- Closes the foot of an aquarium filter's clear canister and turns the water from one chamber into the next. The owner removes it by hand.
- Datum: oval centre, z up from the filter's base.
- Canister: foot at z 1, 77.2 × 37.2 mm outside; opening 73.8 × 33.8 mm at z 7; a 6 mm round hole through each long side at x = 0, z 8.2.
- Intake slots in the −x end start at z 3.5 and must stay open.
- A foam holder stands at x −26.8 to −17.7 with its foot at z 3. No water may slip beneath it from the intake side.
- A divider ends at z 7, x −14.8 to −11.2. Up to 500 L/h passes under it.
- A soft foam block rests at z 7 from the divider to the +x end.
- Lifted out full, the water presses on the cap with about 4 N.
- Fresh water, 60,000 a year.

Two snaps hold the 4 N and let go at a pull of about 15 N. Each is a stud, a shallow cone about 6.5 mm across, on an arched tab 10 mm wide and 1.1 mm thick. Slits beside the tab run down to the floor, so it bends over 6.25 mm. Pushing the stud in moves it about 0.53 mm: 1.5 × 1.1 × 0.53 / 6.25² = 2.2% strain, which ABS takes. The cap is injection moulded, with a slide for each stud.

The stud's crest lies 1.3 mm below the canister's outside and must go 1.8 mm deep to come free, against about 17 N; a fingertip can't do that through a 6 mm hole. So the cap is pulled off. A square rim on the stud would stop a straight pull; the cone falls 12° all round from its crest and rides out over the hole's edge. The tab leans in as it bends. Where the pull peaks, the edge bears 5.25 mm up the tab and has pushed it in 0.32 mm, again with about 17 N; the lean is 1.5 × 0.32 / 5.25 = 0.09, or 5°, and leaves 7° of the slope. With friction of 0.3 the two take 2 × 17 × 0.44 = 15 N, and with 0.1 still 2 × 17 × 0.23 = 8 N, twice the load. With none at all it would be 2 × 17 × 0.12 = 4 N, so the hold does need some friction. A flange flush with the canister would give no hold, so it has a finger lip at each end, 12 mm wide and standing out 2 mm.

The crests lie 0.35 mm below the middle of the holes. Centred, the cones would let the cap sink 0.5 mm before they bear, and open a gap under the foam holder; set low, they leave 0.15 mm.

Three ribs, 8 mm apart, carry the foam at z 7 and leave 5.4 mm of height for the water under the divider. They run lengthwise, with the flow.

The upstand reaches z 6.9 on the +x half. On the intake half it stops at z 3, clear of the slots. A low dam, 24.6 mm wide, rises to the foam holder's foot and shuts the way beneath it.

The model, in CadQuery:

```python
"""Bottom cap."""

import math
import cadquery as cq

HALF_L, HALF_W, END_R = 41, 21, 17  # the oval section, at the canister's rim
RIM = 171.5
DRAFT = 0.6
CORNER = 0.5
CAN_DRAFT = 0.8
CAN_WALL = 1.8
FOOT, CAP_FLOOR, PLENUM = 1, 1.6, 7  # tops of the cap's flange, floor and ribs
RIBS, RIB_PITCH, RIB_L = 3, 8, 42
DIVIDER_X = -13
STUD_Z, STUD, ARCH_W = 8.2, 0.6, 10  # STUD_Z is the middle of the canister's hole
STUD_LOW, STUD_FALL = 0.35, 12  # the crest lies so far below that; the cone's slope
LIP, LIP_W = 2, 12
PRE_X = -26.8
HOLDER_LOW = 3
SNUG = 0.05
SIDE_R = ((HALF_L - END_R) ** 2 + HALF_W**2 - END_R**2) / (2 * (HALF_W - END_R))


def rise(length, angle):
    return length * math.tan(math.radians(angle))


def can_inset(z):
    return rise(RIM - z, CAN_DRAFT)


def oval(inset, z):
    """The body's section: two flat arcs and two round ends."""
    k = (SIDE_R - inset) / (SIDE_R - END_R)
    x, y = (HALF_L - END_R) * k, (SIDE_R - HALF_W) * (k - 1)
    return (
        cq.Workplane("XY", origin=(0, 0, z))
        .moveTo(x, y)
        .threePointArc((0, HALF_W - inset), (-x, y))
        .threePointArc((inset - HALF_L, 0), (-x, -y))
        .threePointArc((0, inset - HALF_W), (x, -y))
        .threePointArc((HALF_L - inset, 0), (x, y))
        .close()
        .val()
    )


def tapered(inset, z0, z1, angle=DRAFT):
    """An oval drawn from z0 to z1, its walls leaning in toward z1."""
    sections = [oval(inset, z0), oval(inset + rise(abs(z1 - z0), angle), z1)]
    return cq.Workplane(obj=cq.Solid.makeLoft(sections, True))


inset, wall, top = CAN_WALL + can_inset(PLENUM) + SNUG, 1.1, STUD_Z + ARCH_W / 2
cavity = tapered(inset + wall, top, CAP_FLOOR).faces("<Z").edges().fillet(CORNER)
cap = tapered(inset, FOOT, top).cut(cavity)

# The wall is cut down to leave an arched spring tab on each side
gap = ARCH_W / 2 + 1.2
tab = (
    cq.Workplane("XZ")
    .moveTo(ARCH_W / 2, 0)
    .lineTo(ARCH_W / 2, top - 0.2 - ARCH_W / 2)
    .threePointArc((0, top - 0.2), (-ARCH_W / 2, top - 0.2 - ARCH_W / 2))
    .lineTo(-ARCH_W / 2, 0)
    .close()
    .extrude(30, both=True)
)
clearance = (
    cq.Workplane("XZ")
    .polyline(
        [
            (50, PLENUM - 0.1),
            (50, 20),
            (-50, 20),
            (-50, HOLDER_LOW),
            (-gap, HOLDER_LOW),
            (-gap, CAP_FLOOR),
            (gap, CAP_FLOOR),
            (gap, PLENUM - 0.1),
        ]
    )
    .close()
    .extrude(30, both=True)
    .cut(tab)
)
cap = cap.cut(clearance).union(tapered(can_inset(0), 0, FOOT))

# A finger lip at each end, by which the cap is pulled off
lips = (
    cq.Workplane("XY")
    .rect(2 * (HALF_L - can_inset(0) + LIP), LIP_W)
    .extrude(FOOT, taper=DRAFT)
    .edges("not(<Z or >Z)")
    .fillet(LIP)
)
cap = cap.union(lips)

# Studs: shallow cones that run out in the tab, so that they snap in and let go at a pull
y, depth = HALF_W - inset + STUD, STUD + 0.3
stud = cq.Workplane(
    obj=cq.Solid.makeCone(
        depth / rise(1, STUD_FALL),
        0,
        depth,
        cq.Vector(0, y - depth, STUD_Z - STUD_LOW),
        cq.Vector(0, 1, 0),
    )
)
cap = cap.union(stud).union(stud.rotate((0, 0, 0), (0, 0, 1), 180))

# Ribs that carry the foams, and a dam that shuts off the inlet chamber
ribs = (
    cq.Workplane("XY", origin=(DIVIDER_X + 1 + RIB_L / 2, 0, FOOT))
    .rarray(1, RIB_PITCH, 1, RIBS)
    .rect(RIB_L, 1.2)
    .extrude(PLENUM - FOOT, taper=DRAFT)
)
dam = (
    cq.Workplane("XY", origin=(PRE_X + 1, 0, FOOT))
    .rect(1.3, 24.6)
    .extrude(HOLDER_LOW - FOOT, taper=DRAFT)
)
result = cap.union(ribs).union(dam)
```
